Two upright plates a year form the shoulder of a submersible's manipulator. They are welded on a disc of 170 mm, with their outer faces 110 mm apart, and a cylinder's eye 85 mm wide works between them. Measured from the swing axis at the disc's top face, the shoulder's tube, 45 mm outside, passes through both plates 100 mm ahead and 335 mm up, and is welded in. The cylinder's 25 mm pin lies 144 mm ahead and 240 mm up. The cylinder pushes with 35 kN, and the pair passes 3.25 kN m of bending to the disc. The swing drive turns the pair with up to 600 N m about its axis. It works in sea water.

An eye of 85 mm would leave 12 mm for each plate and 1 mm of play, and 12 mm is too thin. The plates are 20 mm thick, with the growth inward, and the cylinder's designer is asked for an eye 69 mm wide in place of 85 mm, which keeps the play. The plate is laser-cut from 6061-T6.

Its foot is 124 mm wide, nearly all that the disc offers at the outer face. In a plate of 12 mm, half the bending moment there would give 1.63 kN m / 30,750 mm³ = 53 MPa, acceptable beside a weld if it came alone. But the swing drive pushes one plate forward and the other back, with up to 600 N m / 98 mm = 6.1 kN at 335 mm above the foot. That would be 2.05 kN m on each, or 67 MPa more. The sum of 120 MPa is over the 105 MPa or so at which 6061 yields beside a weld. At 20 mm the plates' middles lie 90 mm apart, so the swing drive puts 2.23 kN m on each, and the foot sees 3.86 kN m / 51,250 mm³ = 75 MPa. The foot is bevelled at 45 degrees on its outer side and welded right through from there, as the heads of the disc's screws lie only 4 mm from the inner face. The bevel makes the plates a pair: the program draws the right-hand one, as seen looking ahead, and the other is its mirror image. From the foot the plate leans forward to both pivots. It is rounded at 47 mm round the shoulder and 32 mm round the pin, which leaves 24 and 19 mm of metal beside the holes. The pin bears 17,500 / (25 x 20) = 35 MPa.

The shoulder hole is cut 0.25 mm over its tube. The pin's hole is reamed through both plates after welding, so that heat cannot throw them out of line. The program draws it at its finished 25.03 mm; the laser cuts it at 24 mm, to leave the reamer its metal.

CAD program (CadQuery, mm):

```python
"""Turret cheek. x points ahead and y up. The origin lies on the swing axis at the disc's underside, 20 mm below the disc's top face, on which the foot stands."""

from math import acos, atan2, cos, degrees, dist, radians, sin
import cadquery as cq

REAMED = 0.03  # pivot holes lie this far over their pins
BOX_H = 100
KEEL_Z = 430
KEEL_TOP = KEEL_Z + BOX_H
LARGE = dict(length=270)
ARM_BASE_T = 25
TURRET_T = 20
LIFT_POSE = 8
SHOULDER_AHEAD, SHOULDER_Z = 100, 1180
CHEEK_T, FOOT_BEVEL = 20, 18  # the bevel leaves 2 mm of the foot square
LIFT_EYE = (57, -88)  # cylinder pin
BOSS_D = 45


def polar(centre, radius, angle):
    return centre[0] + radius * cos(radians(angle)), centre[1] + radius * sin(radians(angle))


def lobes(a, a_radius, b, b_radius, t):
    """A flat piece about its own middle plane, its outline stretched round two circles."""
    way = degrees(atan2(b[1] - a[1], b[0] - a[0]))
    spread = degrees(acos((a_radius - b_radius) / dist(a, b)))
    return (
        cq.Workplane("XY")
        .moveTo(*polar(a, a_radius, way + spread))
        .threePointArc(polar(a, a_radius, way + 180), polar(a, a_radius, way - spread))
        .lineTo(*polar(b, b_radius, way - spread))
        .threePointArc(polar(b, b_radius, way), polar(b, b_radius, way + spread))
        .close()
        .extrude(t / 2, both=True)
    )


BIG_HOLE = 25 + REAMED
BOSS_HOLE = BOSS_D + 0.25

TURRET_Z = KEEL_TOP + ARM_BASE_T + LARGE["length"]
shoulder = (SHOULDER_AHEAD, SHOULDER_Z - TURRET_Z)
lift = radians(LIFT_POSE)
eye = (
    shoulder[0] + LIFT_EYE[0] * cos(lift) + LIFT_EYE[1] * sin(lift),
    shoulder[1] - LIFT_EYE[0] * sin(lift) + LIFT_EYE[1] * cos(lift),
)

column = (
    cq.Workplane("XY")
    .polyline([(-62, TURRET_T), (62, TURRET_T), eye, shoulder, (shoulder[0] - 46, shoulder[1] + 8)])
    .close()
    .extrude(CHEEK_T / 2, both=True)
)

part = column.union(lobes(shoulder, 47, eye, 32, CHEEK_T))
part = part.faces(">Z").workplane(origin=(0, 0, 0)).pushPoints([shoulder]).hole(BOSS_HOLE)
part = part.faces(">Z").workplane(origin=(0, 0, 0)).pushPoints([eye]).hole(BIG_HOLE)
# the right-hand plate, whose outer face looks along z; the left-hand one is its mirror image
part = part.edges("|X").edges(">Z").chamfer(FOOT_BEVEL)

result = part
```
